We need the part that hangs a 27 kg belt motor on the rear of a machine wall and lets it move at least 20 mm up and down to tension the belt; 3,000 a year, in a dusty, hosed-down place. Measured from the middle of that travel, the wall has M12 fixings 116 mm to each side, 51 mm up and 16 mm down, and a ledge on each side, more than 100 mm out, with its top 38.5 mm below. The motor brings a 180 mm square clamping face with its corners cut to a 230 mm circle, four M12 bolts on a 141.4 mm square and a 62 mm collar round its shaft, while the belt pulls up to 2,000 N downwards 40.5 mm in front of the wall's rear face and pushes 490 N backwards, with the motor's weight about 93 mm behind.

The outline is flat and all its features are holes, so I laser-cut it from 5 mm S235 and paint it. Four upright slots, 14 × 37.1 mm, let the M12 bolts travel 25 mm. The 102 mm opening clears the collar by 7.5 mm at both ends of travel and leaves 34 mm of steel to the slots.

The plate is 205.5 mm high, so the clamping face stays on it throughout its travel. It is 260 mm wide at the fixings. Below 37.5 mm it narrows to 190 mm, which clears the ledges.

The belt makes 81 N·m, which the weight eases; that is 600 N at each lower fixing, and thrust adds 122 N. Over the 26 mm from the motor's edge to the fixing, a strip 47 mm wide sees about 96 MPa, under half of yield. The fixing holes are 13 mm. Two 7 mm holes sit in the upper corners.

CAD program (CadQuery, mm):

```python
"""Tension plate."""

from math import sqrt
import cadquery as cq

SQUARE = 180
BOLT_R = 100
AXIS_H = SQUARE / 2
PLATE_T = 5
PLATE_W, PLATE_TOP, WING_BOTTOM, TONGUE_W, PLATE_ROUND, TONGUE_CHAMFER = 260, 103, -37.5, 190, 5, 10
OPENING_D, TRAVEL, SLOT_W = 102, 25, 14
SMALL_HOLE, SMALL_HOLE_D = (109, 91.5), 7
FIXING_X, FIXING_Y, FIXING_D = 116, (51, -16), 13
BOLT_SQUARE = BOLT_R * sqrt(2)
PLATE_BOTTOM = -AXIS_H - TRAVEL / 2

PLATE_HALF = [
    (TONGUE_W / 2 - TONGUE_CHAMFER, PLATE_BOTTOM),
    (TONGUE_W / 2, PLATE_BOTTOM + TONGUE_CHAMFER),
    (TONGUE_W / 2, WING_BOTTOM),
    (PLATE_W / 2, WING_BOTTOM),
    (PLATE_W / 2, PLATE_TOP),
]
SLOT_L = TRAVEL + 12.1

plate = (
    cq.Workplane("XY")
    .polyline(PLATE_HALF + [(-x, y) for x, y in PLATE_HALF[::-1]])
    .close()
    .extrude(PLATE_T)
)
plate = plate.edges(
    cq.selectors.NearestToPointSelector((TONGUE_W / 2, WING_BOTTOM, PLATE_T / 2))
    + cq.selectors.NearestToPointSelector((-TONGUE_W / 2, WING_BOTTOM, PLATE_T / 2))
).fillet(2.5)
plate = plate.edges("|Z and (<X or >X)").fillet(PLATE_ROUND)

plate = (
    plate.faces(">Z")
    .workplane(origin=(0, 0, PLATE_T))
    .hole(OPENING_D)
    .rarray(BOLT_SQUARE, BOLT_SQUARE, 2, 2)
    .slot2D(SLOT_L, SLOT_W, 90)
    .cutThruAll()
    .pushPoints([(side * SMALL_HOLE[0], SMALL_HOLE[1]) for side in (-1, 1)])
    .hole(SMALL_HOLE_D)
    .pushPoints([(x, y) for x in (-FIXING_X, FIXING_X) for y in FIXING_Y])
    .hole(FIXING_D)
)

result = plate
```
